This panel closes the front of a spray cabin under its conveyor. Positions are from the cabin's centre line (right positive) and the floor, in mm.

- It covers the frame from about 100 to 735 high and 905 to each side. M5 screws enter the frame at 0, ±390 and ±800, at heights 122 and 712.
- Four M12 bolts of a trolley pass through and clamp it: ±300, heights 260 and 390.
- Cables: a grommet for a 40 hole at 385, height 370, and one for a 12 hole at 385, height 560.
- A box for air couplings, 170 × 96, sits behind it at −595, height 196. Its trim frame takes four M5 screws, 186 × 94 apart.
- Two spare 16 ways, plugged: −700, height 295, and 700, height 550.
- Lacquer and solvent splash it.
- 25 a year.

I need a flat cover with many openings, 25 times a year, so it is laser-cut from 2 mm S235 sheet in one pass and powder coated. It measures 1,810 × 635 mm. The frame behind carries the loads; the panel is only clamped where the trolley's bolts pass, in 13.5 mm holes.

Ten screws in two long rows may not all meet their threads in a welded frame. The inner holes are therefore 5.8 mm, and those at both ends are slots 7.5 mm long, which the screw heads still cover.

The window for the couplings is 160 × 86 mm, 5 mm smaller than the box on every side. That leaves a rim for the box to be welded against from behind. Two millimetres is too thin to tap, so the trim frame's four holes are 6.4 mm, for self-clinching M5 nuts, masked during painting.

CAD program (build123d, mm):

```python
"""Front panel, lying flat with its back on z = 0 and its outside up.

x runs to the right from the cabin's centre line, y upward from the panel's middle, which is 417.5 above the floor."""

from build123d import *

UPRIGHT_X = 300
LOW_WAY_Z = 370
SHEET = 2
PANEL_HALF = 905
PANEL_LOW = 100
PANEL_TOP = 735
PANEL_XS, PANEL_ZS = (-800, -390, 0, 390, 800), (122, 712)
PANEL_HOLE, PANEL_SLOT = 5.8, 7.5  # long rows of M5: ISO 273 coarse, and at the ends slots that the screws' heads cover
RECESS_X = -595
RECESS_Z = 196
RECESS_W = 170
RECESS_H = 96
BEZEL_SCREW = (93, 47)
BLANK_D, BLANKS = 16, ((-700, 295), (700, 550))
CHAIN_WAY_X = 385
MOUNT_BOLT_ZS = (260, 390)
HOME_WAY_D = 12
HOME_WAY_Z = 560
X, Y, Z = Vector(1, 0, 0), Vector(0, 1, 0), Vector(0, 0, 1)
BASED = (Align.CENTER, Align.CENTER, Align.MIN)
CLEAR = {4: 4.5, 5: 5.5, 6: 6.6, 8: 9, 10: 11, 12: 13.5, 16: 17.5}
CLINCH_HOLE = 6.4  # for an M5 self-clinching nut
SIDES = (1, -1)


def at(point, up=Z, along=None):
    """The place at a point with its z axis along `up`."""
    up = Vector(up)
    return Location(Plane(point, x_dir=along or (Y if abs(up.X) > 0.9 else X), z_dir=up))


def square(x, y):
    return [(a * x, b * y) for a in SIDES for b in SIDES]


def boss(d, points, direction, length, mode=Mode.ADD):
    with Locations(*[at(p, direction) for p in points]):
        Cylinder(d / 2, length, align=BASED, mode=mode)


def drill(d, points, direction, depth):
    boss(d, points, direction, depth, Mode.SUBTRACT)


def pierce(d, points, t):
    """Holes through a sheet that lies on z = 0."""
    drill(d, [(x, y, 0) for x, y in points], Z, t)


def slots(length, width, points, t, angle=0):
    """Slots through a sheet that lies on z = 0, at the angle to x."""
    with BuildSketch() as faces, Locations(*points):
        SlotOverall(length, width, rotation=angle)
    extrude(faces.sketch, t, mode=Mode.SUBTRACT)


def screw_rows(xs, ys, t):
    """Holes for long rows of M5 screws along x, with a slot at each end."""
    pierce(PANEL_HOLE, [(x, y) for x in xs[1:-1] for y in ys], t)
    slots(PANEL_SLOT, PANEL_HOLE, [(x, y) for x in (xs[0], xs[-1]) for y in ys], t)


PANEL_MID = (PANEL_LOW + PANEL_TOP) / 2


def end_panel():
    with BuildSketch() as face:
        RectangleRounded(2 * PANEL_HALF, PANEL_TOP - PANEL_LOW, 4)
    extrude(face.sketch, SHEET)
    screw_rows(PANEL_XS, [z - PANEL_MID for z in PANEL_ZS], SHEET)


def window(x, y, w, h, t, r=6):
    with BuildSketch() as face:
        RectangleRounded(w, h, r)
    extrude(Pos(x, y) * face.sketch, t, mode=Mode.SUBTRACT)


with BuildPart() as panel:
    end_panel()
    window(RECESS_X, RECESS_Z - PANEL_MID, RECESS_W - 10, RECESS_H - 10, SHEET)
    pierce(CLEAR[12], [(s * UPRIGHT_X, z - PANEL_MID) for s in SIDES for z in MOUNT_BOLT_ZS], SHEET)
    pierce(40, [(CHAIN_WAY_X, LOW_WAY_Z - PANEL_MID)], SHEET)
    pierce(HOME_WAY_D, [(CHAIN_WAY_X, HOME_WAY_Z - PANEL_MID)], SHEET)
    pierce(BLANK_D, [(x, z - PANEL_MID) for x, z in BLANKS], SHEET)
    pierce(CLINCH_HOLE, [(RECESS_X + x, RECESS_Z + z - PANEL_MID) for x, z in square(*BEZEL_SCREW)], SHEET)

result = panel.part
```
